To hold a set angle, the user of our rotary table tightens one screw in the side of the base. It pushes a brass shoe, 4.8 mm across, against the turning table.

Measured from the table's axis, the shoe's back face is at 43.1 mm when it touches, and the base's outer wall is at about 52 mm. The hole between them is threaded M6 x 1. The screw lies 24 mm above the base's flange and 6 mm below the table's rim, which ends at 50 mm.

The shoe needs 950 N, which takes about 1 N m on the screw. Users will reach for a spanner or a screwdriver, many times a day. As the shoe wears, the screw must be able to follow it. Coolant and chips all round. 1,500 a year.

A spanner and a screwdriver both have to fit, so I start from hexagon bar, 10 mm across flats, and cut a slot 1.5 mm wide and 2 mm deep in the end. The head is 12 mm long, which also gives fingers something to turn.

The shank is 11.5 mm long. With its tip on the shoe, the head stays more than 2 mm off the wall, and that is the reserve for wear. Behind the thread a relief 4.6 mm across lets the die run out. It carries only the torque: 1 N m gives 52 MPa in shear. The 950 N presses the M6 core with about the same stress.

C45, quenched and tempered, keeps the tip from spreading and the slot from chewing up. Zinc plating stands up to coolant. A chamfer on the tip starts the thread.

CAD program (OpenSCAD, mm):

```openscad
// Lock screw. Its tip is on z = 0.

$fn = 96;

EDGE = 0.5;
BIG_EDGE = 1;
RELIEF_W = 2;
RELIEF_DEEP = 0.7;
LOCK_M = 6;
LOCK_SHANK = 11.5;
LOCK_AF = 10;
LOCK_HEAD = 12;
LOCK_SLOT_W = 1.5;
LOCK_SLOT_DEEP = 2;

neck = LOCK_M - 2 * RELIEF_DEEP;
end = LOCK_SHANK + LOCK_HEAD;
over = LOCK_AF + 2 * BIG_EDGE;
eps = 0.01;

module hexagon(af) {
    circle(r = af / 2 / cos(30), $fn = 6);
}

// Shank, thread relief and a round head whose chamfers trim the hexagon's corners.
module turned_body() {
    rotate_extrude()
        polygon([
            [0, 0],
            [LOCK_M / 2 - EDGE, 0],
            [LOCK_M / 2, EDGE],
            [LOCK_M / 2, LOCK_SHANK - RELIEF_W],
            [neck / 2, LOCK_SHANK - RELIEF_W],
            [neck / 2, LOCK_SHANK],
            [over / 2 - BIG_EDGE, LOCK_SHANK],
            [over / 2, LOCK_SHANK + BIG_EDGE],
            [over / 2, end - BIG_EDGE],
            [over / 2 - BIG_EDGE, end],
            [0, end]
        ]);
}

difference() {
    intersection() {
        translate([0, 0, -eps])
            linear_extrude(height = end + 2 * eps)
                hexagon(LOCK_AF);
        turned_body();
    }
    translate([0, 0, end])
        cube([LOCK_SLOT_W, 2 * LOCK_AF, 2 * LOCK_SLOT_DEEP], center = true);
}
```
